400 of these a year join a rear wheel and its brake drum to a driven shaft. The wheel-side mounting face is the datum. Drum and wheel are 5 and 16 mm thick there and centre on a 60 mm pilot, with four studs on a 100 mm circle whose knurls need 12.5 mm holes. Inboard, the shaft offers a turned 30 mm seat from 53 to 34 mm and a 27-tooth spline of module 1 from 20 to 2 mm. The hub must press on the bearing's inner ring, 40 mm across, at 53 mm. The fixed axle end round that bearing reaches out to 47 mm. A 40 mm washer and an M16 nut clamp the hub from outside. It passes 207 N·m and, in bends, 350 N·m of tilting moment, in wet and salt.

A flange on a thick barrel suits a sand casting, and ductile iron takes knocks that would crack grey iron. It is turned all over, the spline is broached, and the stud holes are reamed.

The two loads get separate places. The bore's inner end is a press fit, 0.04 mm tight on the shaft's 19 mm of seat, and takes the tilting. The spline outside it only drives: 207 N·m at 13.5 mm radius is 15 kN over 27 teeth.

The nose is 40 mm wide for 8 mm, so it reaches the bearing's ring inside the fixed axle end. The barrel then grows to 54 mm, 2 mm clear of that end, with 12 mm of wall round the outer 11 mm of the seat. Round the other 8 mm the nose leaves 5 mm.

The flange is 128 mm across and 10 mm thick. The pilot stands out 20 mm, enough for the drum and most of the wheel, and a 44 mm recess in it takes the washer and nut.

The model, in build123d:

```python
"""Rear hub."""

import math
from build123d import *

UP = (0, 0, 1)
STUD_PCD, STUDS, STUD_SEAT_D, PILOT_D = 100, 4, 12.5, 60
HUB_X = 642
HUB_FLANGE_D = 128
HUB_FLANGE_T = 10
WHEEL_BEARING_X = 573
WHEEL_BEARING = 6206
HUB_SPLINE = 27
BEARINGS = {6002: (15, 32, 9, 20.4), 6005: (25, 47, 12, 32), 6007: (35, 62, 14, 44), 6203: (17, 40, 12, 24.4), 6204: (20, 47, 14, 28.6), 6206: (30, 62, 16, 40.4)}
SEAT = 0.01
HUB_PRESS = 0.04


def polar(radius, degrees, about=(0, 0)):
    return (about[0] + radius * math.cos(math.radians(degrees)), about[1] + radius * math.sin(math.radians(degrees)))


def outline(points, plane=Plane.XY):
    return plane * Face(Wire.make_polygon([(*p, 0) for p in points]))


def half_section(points, edge=0.5):
    """The face to revolve about z, from (diameter, z) corners; square outside corners get a chamfer."""
    ring = [Vector(d / 2, z) for d, z in points]
    hand = sum(a.cross(b).Z for a, b in zip(ring, ring[1:] + ring[:1]))
    corners = []
    for a, b, c in zip(ring[-1:] + ring[:-1], ring, ring[1:] + ring[:1]):
        u, v = b - a, c - b
        square = abs(u.normalized().dot(v.normalized())) < 0.01 and u.cross(v).Z * hand > 0
        if edge and square and b.X > 0 and min(u.length, v.length) > 2.2 * edge:
            corners += [b - u.normalized() * edge, b + v.normalized() * edge]
        else:
            corners.append(b)
    return outline([(p.X, p.Y) for p in corners], Plane.XZ)


def stepped(start, outside, inside=(), edge=0.5):
    """The half section of a stepped shaft or sleeve: (diameter, z at which it ends) from start on, outside and inside."""
    def run(steps):
        return [p for (d, z), z0 in zip(steps, [start] + [z for _, z in steps]) for p in ((d, z0), (d, z))]
    return half_section(run(outside) + run(inside or [(0, outside[-1][1])])[::-1], edge)


def gear_radii(module, teeth, shift=0, helix=0, addendum=1):
    """Root, pitch and tip radius."""
    pitch = module * teeth / 2 / math.cos(math.radians(helix))
    return pitch + module * (shift - 1.25), pitch, pitch + module * (shift + addendum)


def spline_hole(teeth):
    """Corners of the broached hole for a module 1 spline."""
    root, pitch, tip = gear_radii(1, teeth)
    sides = [(pitch - 0.7, 0.9), (pitch, 0.82), (tip + 0.15, 0.42)]
    half = [(r, math.degrees(w / pitch * (1.12 if r < pitch else 1))) for r, w in sides]
    return [polar(r, k * 360 / teeth + a) for k in range(teeth) for r, a in [(r, -a) for r, a in half] + half[::-1]]


def spline_bore(teeth):
    return teeth - 1.5


def stud_circle(z):
    return [(*polar(STUD_PCD / 2, k * 360 / STUDS), z) for k in range(STUDS)]


HUB_NOSE_X = WHEEL_BEARING_X + BEARINGS[WHEEL_BEARING][2]
RELIEF, RELIEF_R = (608, 622), 3  # the groove in the shaft where its spline's hob runs out, measured like HUB_X from the vehicle's middle, and the radius of its ends; the hub's tight seat lies inboard of it and takes the wheel's bending

nose, seat = HUB_NOSE_X - HUB_X, BEARINGS[WHEEL_BEARING][0] + SEAT - HUB_PRESS
with BuildPart() as hub:
    revolve(stepped(nose, [(40, nose + 8), (54, -HUB_FLANGE_T), (HUB_FLANGE_D, 0), (PILOT_D - 0.1, 20)], [(seat, RELIEF[0] + RELIEF_R - HUB_X), (spline_bore(HUB_SPLINE), 0), (44, 20)]), Axis.Z)
    extrude(Pos(0, 0, nose) * outline(spline_hole(HUB_SPLINE)), -nose, dir=UP, mode=Mode.SUBTRACT)
    with Locations(*stud_circle(0)):
        Hole(STUD_SEAT_D / 2)

result = hub.part
```
